A drone lowers a robot on two ropes. Each rope runs up through a plastic tube, and a crossbar with weights joins the tubes near their tops. This corner joins tube and bar. 200 a year.

Places are from the point where the two axes cross at right angles.

- Tube: 20 outside, 16 inside, coming from below and ending 10 above the crossing.
- Bar: square tube 15 x 15, walls 2, starting 13 out.
- Rope: 4 mm, along the tube's axis and on upward. A knot about 10 across on each side of the corner's top keeps the frame in place.
- Load: about 0.7 kg of bar and weights per corner, with snatches of three times that. The ropes carry the robot.
- Frost, rain, rough handling.

The corner carries only about 20 N at a snatch, so the joint can be light and bonded. What matters is a long grip on both tubes. A socket of 20.3 takes the leg over 42 of its length, with a wall of 1.85. A plug 10.7 square reaches 22 into the bar. Between them a 19 square block gives the bar a flat face to butt against at 13.

The top is closed by a cap 4 thick with a 6 mm hole. The rope passes it freely, and the knots above and below cannot.

A mould parted in the plane of the two axes would need only one slide, for the stepped bore, but 200 a year would hardly repay it. Printed in PA12 powder the shape needs neither tool nor supports, and the nylon stays tough in the cold. The same piece, turned round, serves both ends.

CAD program (FreeCAD, mm):

```python
"""Stirrup corner."""

import FreeCAD as App
import Part
from FreeCAD import Vector

LEG_D = 20
LEG_L = 416
TUBE_WALL = 2
BAR_W = 15
PLUG_L = 22
CORNER_CAP = 4
BAR_Z = 406
LEAD_IN = 0.3


def circles_at(shape, z, radius):
    """The circular edges of the shape with this radius at height z."""
    return [
        e for e in shape.Edges
        if isinstance(e.Curve, Part.Circle)
        and abs(e.Curve.Radius - radius) < 1e-5
        and abs(e.CenterOfMass.z - z) < 1e-5
    ]


def rounded_bar(x, length, width, radius):
    """A square bar along X from x, centred on the X axis, with its long edges rounded."""
    bar = Part.makeBox(length, width, width, Vector(x, -width / 2, -width / 2))
    long_edges = [e for e in bar.Edges if abs(e.CenterOfMass.x - (x + length / 2)) < 1e-5]
    return bar.makeFillet(radius, long_edges)


r, top = LEG_D / 2 + 2, LEG_L - BAR_Z
corner = Part.makeCylinder(r, 32 + top + CORNER_CAP, Vector(0, 0, -32))
corner = corner.makeChamfer(0.8, circles_at(corner, -32, r))
corner = corner.makeFillet(3, circles_at(corner, top + CORNER_CAP, r))

arm = rounded_bar(0, LEG_D / 2 + 3, BAR_W + 4, 2)
plug = rounded_bar(LEG_D / 2 + 3, PLUG_L, BAR_W - 2 * TUBE_WALL - 0.3, 1)
corner = corner.fuse(arm).fuse(plug).removeSplitter()

# A stepped bore from below, with a lead-in
bore_r = (LEG_D + 0.3) / 2
corner = corner.cut(Part.makeCylinder(bore_r, 32 + top, Vector(0, 0, -32)))
corner = corner.cut(Part.makeCylinder(6 / 2, top + CORNER_CAP, Vector(0, 0, 0)))
corner = corner.removeSplitter()
corner = corner.makeChamfer(LEAD_IN, circles_at(corner, -32, bore_r))

result = corner
Part.show(result)
```
